- Carries a chain wheel in the fork of a load-sensing lever.
- Fork: two legs, each 4 mm thick, outer faces 36 mm apart, with reamed 16 mm bores in line.
- Wheel: turns on the pin by a bronze bush, 16 mm bore and 25 mm long, midway between the legs.
- The pin goes in from one side with the wheel already in the fork, and must not work loose.
- Fixed plates stand outside the fork, 40 mm apart, and the lever swings between them.
- Force from the wheel: up to 2.9 kN, always across the pin.
- Wheel speed 19 rpm, in short runs, indoors.
- 800 a year.

The pin has to slide through one leg and the bush, yet hold fast. So only its last 4.5 mm is a press fit, at 16.04 mm, in the leg that it enters by. The rest is 15.95 mm, which runs freely in the bush and slips through the other bore. A short taper between the two sizes starts the press, and the leading end is chamfered.

No clip or head is needed. The pin is 37 mm long, 0.5 mm proud of each leg, so it clears the fixed plates by 1.5 mm a side.

Taken as a point load between the legs' centres, 2.9 kN × 32 mm / 4 = 23 N m bends the 15.95 mm section to 58 MPa. The material is C45 for a hard-wearing surface under the bush. It is turned from bar, parted off and blackened.

The model, in CadQuery:

```python
"""Rocker pin."""

import cadquery as cq

PRESS = 0.04
SLIP = 0.05
BUSH = (16, 20)
ROCKER_T = 4
ROCKER_Y = 18

SLEEVE_D = BUSH[0] - SLIP
PIN_PROFILE = [
    (SLEEVE_D - 1, -ROCKER_Y - 0.5),
    (SLEEVE_D, -ROCKER_Y),
    (SLEEVE_D, ROCKER_Y - ROCKER_T - 0.5),
    (BUSH[0] + PRESS, ROCKER_Y - ROCKER_T),
    (BUSH[0] + PRESS, ROCKER_Y + 0.5),
]

# A solid of revolution about z from (diameter, z) corners.
result = (
    cq.Workplane("XZ")
    .moveTo(0, PIN_PROFILE[0][1])
    .polyline([(d / 2, z) for d, z in PIN_PROFILE], includeCurrent=True)
    .lineTo(0, PIN_PROFILE[-1][1])
    .close()
    .revolve(360, (0, 0, 0), (0, 1, 0))
)
```
